This part turns a small gear motor's rotation into the stroke that parks and lowers a balance's built-in weight. Sizes are from the motor shaft's axis and from the bracket wall through which the shaft comes.

- Shaft: 3 mm with a flat, 2.5 mm across it, standing 8.5 mm out of the wall. It turns at 20 rpm.
- Two screw heads on the wall, 4.5 mm either side of the shaft, stand 1.3 mm high.
- A push-on clip, 9.7 mm across and 1.3 mm thick, sits on the shaft from 6.5 to 7.8 mm off the wall, against the part's free face.
- Follower: the flat underside of a stainless sheet lifter, starting 3.4 mm from the wall. It must be 9 mm above the axis when parked and 7 mm when lowered, half a turn apart.
- Load: 12 N downward when parked, for hours at a time, with no current in the motor.
- Runs without lubricant, at least every 4 hours, at 10 to 30 °C.
- 3,000 a year.

Two heights half a turn apart need no special curve: a round disc of 16 mm, set 1 mm off the shaft's axis, gives 8 + 1 = 9 mm and 8 - 1 = 7 mm. At both ends the load points through the shaft, so the parked weight puts no torque on the gears. In between, the most it asks is 12 N x 1 mm = 12 N mm, plus friction.

Acetal slides on stainless steel without grease. At 3,000 a year a simple mould, parted at the disc's middle, pays for itself and forms the D-shaped bore directly.

The disc is 4.5 mm wide and sits 2 mm from the wall, 0.7 mm clear of the screw heads. It meets the follower over 3.1 mm, or about 4 N per mm. Both faces are recessed 1.25 mm, leaving a 2 mm web, a 1.8 mm rim and a hub wall of similar thickness, so that the moulding cools evenly and the rim stays round.

The bore is 2.94 mm, a press fit on the shaft that leaves no play. Acetal's grip slackens with time, so the clip keeps the disc from creeping off the shaft's end. Disc and clip end 2 + 4.5 + 1.3 = 7.8 mm from the wall, within the shaft's 8.5 mm.

The part in FreeCAD (millimetres):

```python
"""Cam. The shaft's axis is the z axis; z = 0 is the face toward the bracket wall, 2 mm from it."""

import FreeCAD as App
import Part
from FreeCAD import Vector

CAM_D = 16
CAM_THROW = 1
CAM_T = 4.5


def d_shaft(d, length):
    shaft = Part.makeCylinder(d / 2, length)
    flat = Part.makeBox(d, d, length, Vector(-d / 2, d / 2 - 0.5, 0))
    return shaft.cut(flat)


recess = (CAM_T - 2) / 2
cam = Part.makeCylinder(CAM_D / 2, CAM_T, Vector(0, CAM_THROW, 0))
for z in (0, CAM_T - recess):
    ring = Part.makeCylinder(CAM_D / 2 - 1.8, recess, Vector(0, CAM_THROW, z))
    ring = ring.cut(Part.makeCylinder(3.3, recess, Vector(0, 0, z)))
    cam = cam.cut(ring)
cam = cam.cut(d_shaft(2.94, CAM_T))

result = cam
Part.show(result)
```
